An automatic pallet truck charges by driving its nose against a dock. Your part holds the two live contact plates and insulates them from the steel frame: 51 V, 40 A, indoors, with many light dockings a day.

Take the front of the steel wall behind as x = 0, the centre line as y = 0 and the floor as z = 0.

- Plates: 140 × 28 × 10, centred at z 82 and 140, with faces at x 40.6.
- Each has M6 threads at y ±40. One takes a screw from behind. The other holds a terminal stud with nuts and a cable lug 11 wide, whose lead leaves sideways.
- The wall has M6 threads at y ±52, z 111, and slots behind the terminals.
- The block stands in a skirt window 148 wide, from z 60.5 to 161.5.

Fixing screws are at frame potential, so they must not come near the dock's contacts. Quantity: 300 a year.

Phenolic laminate insulates, stays stiff under screws and mills cleanly. At 300 a year I mill it from plate in two set-ups, front then back, and need no mould.

The block is 144 × 98 and 37.65 thick, which leaves about 2 mm to the window. Each plate lies in a groove 7 deep and 28.4 high, so it stands 3 mm proud of the laminate. The grooves run right across, so a cutter passes straight through.

Behind each plate a channel 26 high and 15 deep makes room for the screw head, nuts and lug, and lets the lead out sideways. That leaves 15.6 mm of laminate between groove and channel for the plate's screws to clamp. The terminal's nuts, lug and washers stack up to 15.6 mm, 0.6 more than the channel's depth, so the last nut and the stud's end stand in the wall's slot.

The two fixing screws pass through the 29.6 mm web between the plates. Their 13 mm counterbores are 10.6 deep, so with a washer the heads lie 3 mm under the block's face and 6 mm behind the contacts.

The part in build123d (millimetres):

```python
"""Charging block. The front of the wall, x = 0 in the brief, lies at x = 430.35 here; y and z are the same."""

from build123d import *

T6 = 6.35
CLEAR = {3: 3.4, 4: 4.5, 5: 5.5, 6: 6.6, 8: 9, 10: 11}  # clearance holes, ISO 273 medium
SIDES = (-1, 1)  # right, left
FRONT_WALL_X = 424
CHARGE_W, CHARGE_Z, CHARGE_X = 144, (62, 160), 468
CONTACT, CONTACT_Z, CONTACT_SUNK, CONTACT_SCREW_Y, CHARGE_SCREW_Y = (140, 28, 10), (82, 140), 7, 40, 52
WASHER_SEAT = (13, 10.6)
TERMINAL_WAY = 26
TERMINAL_SUNK = 15
X, Y, Z = Vector(1, 0, 0), Vector(0, 1, 0), Vector(0, 0, 1)
UP = (Align.CENTER, Align.CENTER, Align.MIN)
CUT = Mode.SUBTRACT


def at(origin, z_dir=Z, x_dir=None):
    """A place whose z points along z_dir."""
    return Plane(origin, x_dir or (Y if abs(Vector(z_dir).X) > 0.9 else X), z_dir).location


def round_bar(d, start, way, length, mode=Mode.ADD):
    with Locations(at(start, way)):
        Cylinder(d / 2, length, align=UP, mode=mode)


def hole(d, start, way, depth):
    round_bar(d, start, way, depth, CUT)


def block(xs, ys, zs, mode=Mode.ADD):
    with Locations((sum(xs) / 2, sum(ys) / 2, sum(zs) / 2)):
        Box(abs(xs[1] - xs[0]), abs(ys[1] - ys[0]), abs(zs[1] - zs[0]), mode=mode)


back, middle = FRONT_WALL_X + T6, sum(CHARGE_Z) / 2
with BuildPart() as insulator:
    block((back, CHARGE_X), (-CHARGE_W / 2, CHARGE_W / 2), CHARGE_Z)
    for z in CONTACT_Z:
        block((CHARGE_X - CONTACT_SUNK, CHARGE_X), (-CHARGE_W, CHARGE_W), (z - CONTACT[1] / 2 - 0.2, z + CONTACT[1] / 2 + 0.2), CUT)
        block((back, back + TERMINAL_SUNK), (-CHARGE_W, CHARGE_W), (z - TERMINAL_WAY / 2, z + TERMINAL_WAY / 2), CUT)
    for s in SIDES:
        for z in CONTACT_Z:
            hole(CLEAR[6], (back, s * CONTACT_SCREW_Y, z), X, 40)
        hole(CLEAR[6], (back, s * CHARGE_SCREW_Y, middle), X, 40)
        hole(WASHER_SEAT[0], (CHARGE_X, s * CHARGE_SCREW_Y, middle), -X, WASHER_SEAT[1])

result = insulator.part
```
